A gripper picks paper blocks, 8 to 30 mm thick and up to 1 kg, from behind the front lip of a tray. Design its right-hand finger.

Datum: the jaw's front face, with z toward the tray, x up and y outward from the paper. The jaw's face is 10 mm wide (x ±5) and 20 mm long (y 0 to 20), with M3 threads at x 0, y 10.5 and 16.5. A rubber pad 33 x 15 x 1 mm is bonded on the side that faces the paper, at y 0, centred at x 7.5, z 53.5. The jaw presses with 60 N.

The lip must pass freely between jaw and pad: keep z 10 to 42 open below x 13, screw heads included. Nothing may reach below x -12 or past z 65. The finger must not mark paper. Dry room, 1,000 a year.

Because the lip stands between jaw and paper, the finger becomes a hook. A 6 mm base screws to the jaw. A shank 10 mm high and 7 mm thick runs along the top, and the end hangs down behind the lip. The throat is 39 mm long and open below x 15, with 3.5 mm corners; the screw heads take 3 mm of its length.

Bending is worst at the shank's root: 60 N × 47.5 mm on 10 × 7² / 6 = 82 mm³ gives 35 MPa. Phenolic laminate bears about 100 MPa in bending, is light and leaves no metal marks on paper. It is milled in two set-ups, which also suits 1,000 a year without a mould.

The end is 17 mm long and 35 mm high, so the pad has 1 mm of margin all round. Its outer face is stepped down by 2.5 mm to a 4.5 mm blade, with a 3 mm rim left at the tip. Two 3.4 mm holes take the screws.

The part in build123d (millimetres):

```python
"""Right finger. A hook: its shank reaches over the tray's front lip, and its end, stepped down to a thin blade, hangs beside the paper block."""

from build123d import *

CLEARANCE = {2.5: 2.9, 3: 3.4, 4: 4.5, 6: 6.6, 8: 9}
JAW_LENGTH = 20
JAW_SCREWS = (10.5, 16.5)
FINGER_TOP, FINGER_BOTTOM, FINGER_LENGTH, FINGER_BLADE, FINGER_BASE = 25, -10, 62, 7, 6  # top and bottom from the jaw's middle
FINGER_SHANK, FINGER_HOOK, FINGER_THROAT_CORNER, FINGER_STEP, FINGER_RIM, FINGER_STEP_CORNER = 10, 17, 3.5, 2.5, 3, 2.5
DOWN = (Align.CENTER, Align.CENTER, Align.MAX)


def holes(places, d, depth):
    with Locations(*places):
        Cylinder(d / 2, depth, align=DOWN, mode=Mode.SUBTRACT)


def finger_screws(z):
    return [Pos(0, y, z) for y in JAW_SCREWS]


height, throat = FINGER_TOP - FINGER_BOTTOM, FINGER_LENGTH - FINGER_HOOK - FINGER_BASE
with BuildPart() as finger:
    with BuildSketch(Plane.YZ.offset(FINGER_BOTTOM)):
        Rectangle(JAW_LENGTH, FINGER_BASE, align=Align.MIN)
        Rectangle(FINGER_BLADE, FINGER_LENGTH, align=Align.MIN)
    extrude(amount=height)
    with BuildSketch(Plane.XZ), Locations((FINGER_TOP - FINGER_SHANK, FINGER_BASE)):
        RectangleRounded(height, throat, FINGER_THROAT_CORNER, align=(Align.MAX, Align.MIN))
    extrude(amount=-FINGER_BLADE, mode=Mode.SUBTRACT)
    with BuildSketch(Plane.XZ.offset(-FINGER_BLADE)), Locations((FINGER_TOP - FINGER_SHANK, FINGER_LENGTH - FINGER_RIM)):
        RectangleRounded(height, FINGER_HOOK + throat / 2, FINGER_STEP_CORNER, align=Align.MAX)
    extrude(amount=FINGER_STEP, mode=Mode.SUBTRACT)
    holes(finger_screws(FINGER_BASE), CLEARANCE[3], FINGER_BASE)

result = finger.part
```
